Field staff take this cover off to reach a waiter robot's batteries and boards. It closes the belly from behind. Heights are from the floor, depths backward from the side seams' plane.

- Side seams: half widths 180 mm at 200 high, 205 at 300, 207 at 370, 180 at 510 and 141 at 620, shared with the front cover.
- Foot: the base's collar, top at 200 mm, rear edge 144 mm back.
- Top: the chest's back cover from 620 mm, 132 mm deep there.
- Fixing points: M4 inserts on both sides, 14 mm behind the seam plane, at 219 and 606 mm high, square to the surface.
- Inside, boards stand between 297 and 573 mm high. Their leads reach 135 mm back, up to 534 mm high and within 70 mm of the middle.
- Warm air and any battery gas must get out; fingers must stay out.
- Gaps 0.8 mm; 150 a year.

Four M4 screws through 4.5 mm holes hold the cover, so it comes off in one piece without disturbing the chest above. They enter from the sides, near the seam, where the inserts are.

The shell is vacuum-formed ABS with a 3 mm wall. It pulls off its tool backward, with 1.5 degrees of draft at the seam edges. It is 153 mm deep at the foot, which covers the collar's edge by 9 mm. At 370 high it is 170 mm deep. At 534, where the highest of these leads turn, it is about 150 mm deep and still clears them by some 10 mm inside.

Five slots of 90 × 6 mm are routed at 14 mm pitch around 470 mm, beside the upper half of the boards. Together they open about 27 cm², and 6 mm is too narrow for a finger. They are cut straight from behind, in one router set-up.

The part in CadQuery (millimetres):

```python
"""Belly back."""

from math import cos, hypot, pi, radians, sin, tan
import cadquery as cq

WALL = 3  # wall of every formed shell
SEAM = 0.8  # gap between two shells
COLLAR_TOP = 200
BODY_ROWS = [
    (160, 163, 212, 138, 3.2, 2.4),  # run-out of the forming tool
    (200, 180, 230, 153, 3.2, 2.4),
    (240, 194, 241, 162, 3.3, 2.3),
    (300, 205, 248, 168, 3.3, 2.2),
    (370, 207, 245, 170, 3.1, 2.1),
    (440, 198, 231, 166, 2.7, 2.1),
    (510, 180, 205, 156, 2.4, 2.1),
    (570, 158, 173, 142, 2.2, 2.0),
    (620, 141, 149, 132, 2.1, 2.0),
    (680, 131, 133, 126, 2.0, 2.0),
    (740, 125, 125, 122, 2.0, 2.0),
    (790, 116, 116, 114, 2.0, 2.0),
    (840, 99, 99, 98, 2.0, 2.0),
    (888, 73, 73, 73, 2.0, 2.0),
    (920, 54, 54, 54, 2.0, 2.0),  # run-out of the forming tool
]
BODY_DRAFT = 1.5
WAIST_Z = 620
VENT_Z, VENT_PITCH, VENTS, VENT_SIZE = 470, 14, 5, (90, 6)
PLATE_T = 4
CLEAR = {2.5: 2.9, 3: 3.4, 4: 4.5, 5: 5.5, 6: 6.6}  # clearance holes
SIDES = (1, -1)  # left, right
LUG_INSERT_Y = 14
SCREW_HEIGHTS = (219, 606)  # heights of the back shells' screws
FAR = 1500


def blend(rows, s):
    """The row at s, on smooth curves through all rows."""
    k = min(max(sum(r[0] <= s for r in rows) - 1, 0), len(rows) - 2)
    before, a, b, after = rows[max(k - 1, 0)], rows[k], rows[k + 1], rows[min(k + 2, len(rows) - 1)]
    h = b[0] - a[0]
    t = (s - a[0]) / h
    return [(1 + 2 * t) * (1 - t) ** 2 * p + t * t * (3 - 2 * t) * q
            + h * t * (1 - t) ** 2 * (q - o) / (b[0] - before[0]) + h * t * t * (t - 1) * (r - p) / (after[0] - a[0])
            for o, p, q, r in zip(before, a, b, after)][1:]


def arch(half, high, fullness, lean):
    """Points of an arch whose drafted legs run on a little below its foot."""
    points = []
    for k in range(-1, 26):
        c, s = cos(k * pi / 24), sin(k * pi / 24)
        size = (abs(c) ** fullness + max(s, 0) ** fullness) ** (-1 / fullness)
        points.append(cq.Vector(size * c * (half - size * s * high * tan(radians(lean))), size * s * high))
    return points


def lofted(outline, stations, inset):
    """A smooth solid through the arches outline(s), which lie at the heights s."""
    sections = []
    for s in stations:
        here, before, after, points = outline(s), outline(s - 1), outline(s + 1), []
        for k, p in enumerate(here):
            along = (here[min(k + 1, len(here) - 1)] - here[max(k - 1, 0)]).normalized()
            out = cq.Vector(along.y, -along.x)
            shift = inset * hypot(1, (after[k] - before[k]).dot(out) / 2)
            points.append(p - out * shift + cq.Vector(0, 0, s))
        sections.append(cq.Wire.assembleEdges([
            cq.Edge.makeSpline(points, parameters=[float(k) for k in range(len(points))]),
            cq.Edge.makeLine(points[-1], points[0]),
        ]))
    return cq.Solid.makeLoft(sections)


def body_arch(z):
    half, _, back, _, back_fullness = blend(BODY_ROWS, z)
    return arch(half, back, back_fullness, BODY_DRAFT)


def body_form(inset):
    """The back of belly and chest, about the spine."""
    return lofted(body_arch, range(BODY_ROWS[0][0], BODY_ROWS[-1][0] + 1, 20), inset)


def on_body(form, side, z, y):
    """A plane on the outside of the body, about the spine, square to the shell: on the given side at y."""
    line = cq.Edge.makeLine(cq.Vector(0, y, z), cq.Vector(side * FAR, y, z))
    point = max((v.Center() for v in line.intersect(form).Vertices()), key=lambda p: p.x * side)
    skin = max(form.Faces(), key=lambda f: f.Area())
    out = skin.normalAt(point)
    return cq.Plane(origin=point, xDir=cq.Vector(0, 0, 1).cross(out), normal=out)


def make_belly_back():
    form = body_form(0)
    low, high = COLLAR_TOP + SEAM, WAIST_Z - SEAM / 2

    # one half of the body's wall between two heights
    bounds = (
        cq.Workplane("XY", origin=(0, SEAM / 2, low))
        .box(2 * FAR, FAR, high - low, centered=(True, False, False))
    )
    belly = cq.Workplane(obj=form).intersect(bounds).cut(cq.Workplane(obj=body_form(WALL)))

    vent_slots = (
        cq.Workplane("XZ", origin=(0, 0, VENT_Z))
        .rarray(1, VENT_PITCH, 1, VENTS)
        .slot2D(*VENT_SIZE)
        .extrude(FAR, both=True)
    )
    belly = belly.cut(vent_slots)

    for z in SCREW_HEIGHTS:
        for side in SIDES:
            screw = (
                cq.Workplane(on_body(form, side, z, LUG_INSERT_Y))
                .workplane(offset=-(PLATE_T + 1))
                .circle(CLEAR[4] / 2)
                .extrude(2 * (PLATE_T + 1))
            )
            belly = belly.cut(screw)
    return belly


result = make_belly_back()
```
